A pluggable module is held in its cage by two sprung flaps, one a side, that catch behind shoulders of its housing. This part lifts them out when a pull tab is drawn back. Datum (mm): x from the nose tip, y from the centre plane, z from the housing's lower face.

- Flaps: ends at x 33.8; they need about 1 mm of depth inside y ±9.175, and must be lifted flush within 2 mm of travel.
- Housing side pockets: z 1.1 to 7.4, inner wall y ±8.625, and ±7.625 near the flaps; notch ahead of the shoulder x 31.4 to 33.8, z 2.9 to 5.6. The shoulder's outer edge has a chamfer 0.8 long and 0.3 deep, which a lifted flap rides off.
- Behind x 65.3: free below z -1.75, with the side pockets open down to there; the housing's face at x 65.3 is also the rest stop.
- Return springs: Ø1.4, front ends at x 60.3, y ±6.9, z 6.4; up to 3.6 N each.
- End stops: x 62.3, y ±7.7 to 8.6.
- Plastic tab: moulded on behind x 73.5, cheeks centred near y ±8.4; pull 30 N.
- Yearly need: 200,000.

Only 0.55 mm of pocket lies beside the housing wall, so the part is made from 0.4 mm strip: half-hard stainless 304, cut and bent in a progressive die.

Two arms run in the pockets, and a bridge 6.5 wide under the housing makes them move together. Each arm dips 1 mm behind the shoulder to receive its flap. Ahead of the dip a cam tip rises 1.15 in 1.5, or 37°. Allowing for the bend, its flat ends at x 32.0, so the flap has its full lift after 1.8 mm of the 2 available.

A finger bent inward from each arm carries the spring on a pilot 0.6 wide. The same finger meets the end stop. Slits of 0.5 beside it leave room for the punch.

Each spring pushes 2.0 mm inside the middle of its arm, and this moment of 7.3 N mm bows the arm outwards. Over the 6 mm from finger to bridge the arm turns by 7.3 x 6 / (193,000 x 0.032) = 0.007 rad, which would put the cam tip of a straight arm, 28 mm further ahead, 0.2 mm too far out, beyond the housing's side. Each arm is therefore bent inwards by 1° at x 64.5, just ahead of the bridge. That brings the free tip in by 0.6 mm; the springs take back 0.2, and the housing wall stops the arm 0.1 inside the place of a straight one. A cam that rose only 1.05 would then leave the flap 0.1 short of flush. With its rise of 1.15 the cam's outer face comes to 7.625 + 0.4 + 1.15 = 9.175, flush with the housing's side, and the shoulder's chamfer of 0.3 is left for scatter in the bends.

The program draws the arms free. To go on the housing, each is sprung out by 0.5 at its tip, which takes about 0.3 N.

The tails step in by 0.5 to lie mid-way in the tab's cheeks. Each has two slots of 1 x 3.4 for the plastic to flow through. At a slot the stress is 15 / (0.4 x 1.95) = 19 MPa.

CAD program (FreeCAD, mm):

```python
"""Latch slider."""

import math

import FreeCAD as App
import Part
from FreeCAD import Vector

WIDTH, HEIGHT, LENGTH = 18.35, 8.5, 72.2
HALF = WIDTH / 2
STOP_X = 4.2
SHOULDER_X = STOP_X + 29.6
GAP = 0.05
PLAY = 0.1
BLOCK_LOW = -2.3
RAIL = 1.1
NOTCH_X = 31.4
NOTCH_HALF = 1.35
SHEET = 0.4
BEND_R = 0.4
RUN = 0.15
ARM_Y, ARM_HALF = HALF - GAP - SHEET / 2, HEIGHT / 2 - RAIL - RUN
CAM_X, CAM_L, DIP, DIP_X, SLOPE_X, JOGGLE_X, JOGGLE = 32.2, 1.5, 1, 38.5, 42.3, 72.5, 0.5
TAIL_END, TAIL_TOP = 79, 6.6
KEYS_X, KEY_Z, KEY_W, KEY_L = (75.2, 77.4), 3.9, 1, 3.4  # slots that the tab is moulded through
CAM_Y = ARM_Y + GAP + PLAY  # brings the cam flush with the housing's side when the arm rests on the housing's wall
ARM_PATH = [(NOTCH_X + PLAY, CAM_Y), (CAM_X, CAM_Y), (CAM_X + CAM_L, ARM_Y - DIP), (DIP_X, ARM_Y - DIP), (SLOPE_X, ARM_Y),
            (JOGGLE_X, ARM_Y), (JOGGLE_X + 0.7, ARM_Y - JOGGLE), (TAIL_END, ARM_Y - JOGGLE)]
BRIDGE_X, BRIDGE_END = 65.3, 71.8
TOE_IN, TOE_X = 1, 64.5  # degrees, and where: the arms are bent in so much, and the springs bow them out again
BRIDGE_PATH = [(0, BLOCK_LOW + SHEET / 2), (ARM_Y, BLOCK_LOW + SHEET / 2), (ARM_Y, 0)]
FINGER_X, FINGER_W = 58.1, 2.2
FINGER_SLIT = 0.5  # room for a punch on each side of the finger
SPRING_X = FINGER_X + FINGER_W
SPRING_Y = 6.9
SPRING_Z = 6.4
SPRING_D = 1.4
PILOT_L = 2.2
PILOT_W = 0.6
FINGER_PATH = [(ARM_Y, HEIGHT / 2), (ARM_Y, SPRING_Z), (SPRING_Y - SPRING_D / 2 + GAP, SPRING_Z)]


def beside(point, heading, distance):
    """The point at a distance to the left of a heading."""
    return Vector(point[0] - distance * math.sin(heading), point[1] + distance * math.cos(heading), 0)


def strip(path, inner_radius, thickness):
    """The section of a bent strip, from its middle line."""
    radius, half = inner_radius + thickness / 2, thickness / 2
    headings = [math.atan2(b[1] - a[1], b[0] - a[0]) for a, b in zip(path, path[1:])]
    bends = []
    for corner, before, after in zip(path[1:], headings, headings[1:]):
        middle = (before + after) / 2
        to_centre = math.copysign(radius, after - before)  # positive in a bend to the left
        centre = beside(corner, middle, to_centre / math.cos((after - before) / 2))
        bends.append((centre, to_centre, (before, middle, after)))

    # Along the left side, and back along the right side
    outline = [[beside(path[0], headings[0], half)]]
    for centre, to_centre, angles in bends:
        outline.append([beside(centre, a, half - to_centre) for a in angles])
    outline += [[beside(path[-1], headings[-1], half)], [beside(path[-1], headings[-1], -half)]]
    for centre, to_centre, angles in reversed(bends):
        outline.append([beside(centre, a, -half - to_centre) for a in reversed(angles)])
    outline.append([beside(path[0], headings[0], -half)])

    edges = []
    for points, following in zip(outline, outline[1:] + outline[:1]):
        if len(points) == 3:
            edges.append(Part.Arc(*points).toShape())
        edges.append(Part.makeLine(points[-1], following[0]))
    return Part.Face(Part.Wire(edges))


def arm_outline():
    """A slider arm seen from the side, down to the bridge's bend."""
    middle, tip, front = HEIGHT / 2, ARM_PATH[0][0], SHOULDER_X + 3 * PLAY
    low, high, cam = middle - ARM_HALF, middle + ARM_HALF, NOTCH_HALF - RUN
    bend, slit = BLOCK_LOW + SHEET + BEND_R, SPRING_Z - SHEET / 2 - BEND_R - FINGER_SLIT / 2
    return [(BRIDGE_END, bend), (BRIDGE_END, low), (TAIL_END, low), (TAIL_END, TAIL_TOP), (LENGTH, TAIL_TOP), (LENGTH, high),
            (SPRING_X + FINGER_SLIT, high), (SPRING_X + FINGER_SLIT, slit), (FINGER_X - FINGER_SLIT, slit), (FINGER_X - FINGER_SLIT, high),
            (front, high), (front, middle + cam), (tip, middle + cam), (tip, middle - cam), (front, middle - cam), (front, low),
            (BRIDGE_X, low), (BRIDGE_X, bend)]


# One arm: the cage's flap drops into its dip, and its cam lifts the flap out
corners = [Vector(x, 0, z) for x, z in arm_outline()]
side = Part.Face(Part.makePolygon(corners + corners[:1])).extrude(Vector(0, WIDTH, 0))
side = side.makeFillet(SHEET / 2, [e for e in side.Edges if e.BoundBox.YLength > HALF and e.CenterOfMass.z > 0])
slider = strip(ARM_PATH, BEND_R, SHEET).extrude(Vector(0, 0, HEIGHT - BLOCK_LOW)).translated(Vector(0, 0, BLOCK_LOW))
slider = slider.common(side)
for x in KEYS_X:
    left, right = x - KEY_W / 2, x + KEY_W / 2
    low, high = KEY_Z - (KEY_L - KEY_W) / 2, KEY_Z + (KEY_L - KEY_W) / 2
    key = Part.Wire([
        Part.makeLine(Vector(left, 0, low), Vector(left, 0, high)),
        Part.Arc(Vector(left, 0, high), Vector(x, 0, high + KEY_W / 2), Vector(right, 0, high)).toShape(),
        Part.makeLine(Vector(right, 0, high), Vector(right, 0, low)),
        Part.Arc(Vector(right, 0, low), Vector(x, 0, low - KEY_W / 2), Vector(left, 0, low)).toShape(),
    ])
    slider = slider.cut(Part.Face(key).extrude(Vector(0, WIDTH, 0)))

# Half of the bridge, and the finger with the pilot for its spring
for start, end, path in ((BRIDGE_X, BRIDGE_END, BRIDGE_PATH), (FINGER_X, SPRING_X, FINGER_PATH)):
    section = strip(path, BEND_R, SHEET)
    section.Placement = App.Placement(Vector(start, 0, 0), App.Rotation(Vector(1, 1, 1), 120))  # x to y, y to z
    slider = slider.fuse(section.extrude(Vector(end - start, 0, 0)))
pilot = Part.makeBox(PILOT_L, PILOT_W, SHEET, Vector(SPRING_X, SPRING_Y - PILOT_W / 2, SPRING_Z - SHEET / 2))
pilot = pilot.makeFillet(SHEET / 2, [e for e in pilot.Edges
                                     if e.BoundBox.ZLength > SHEET / 2 and e.CenterOfMass.x > SPRING_X + PILOT_L / 2])
slider = slider.fuse(pilot).removeSplitter()

# Ahead of the bridge the arm is bent in, and takes its finger with it
ahead = Part.makeBox(TOE_X, 2 * WIDTH, 2 * WIDTH, Vector(0, -WIDTH, -WIDTH))
hinge = Vector(TOE_X, ARM_Y + SHEET / 2, 0)
bent = slider.common(ahead).rotated(hinge, Vector(0, 0, 1), TOE_IN)
slider = slider.cut(ahead).fuse(bent).removeSplitter()

result = slider.fuse(slider.mirror(Vector(0, 0, 0), Vector(0, 1, 0))).removeSplitter()
Part.show(result)
```
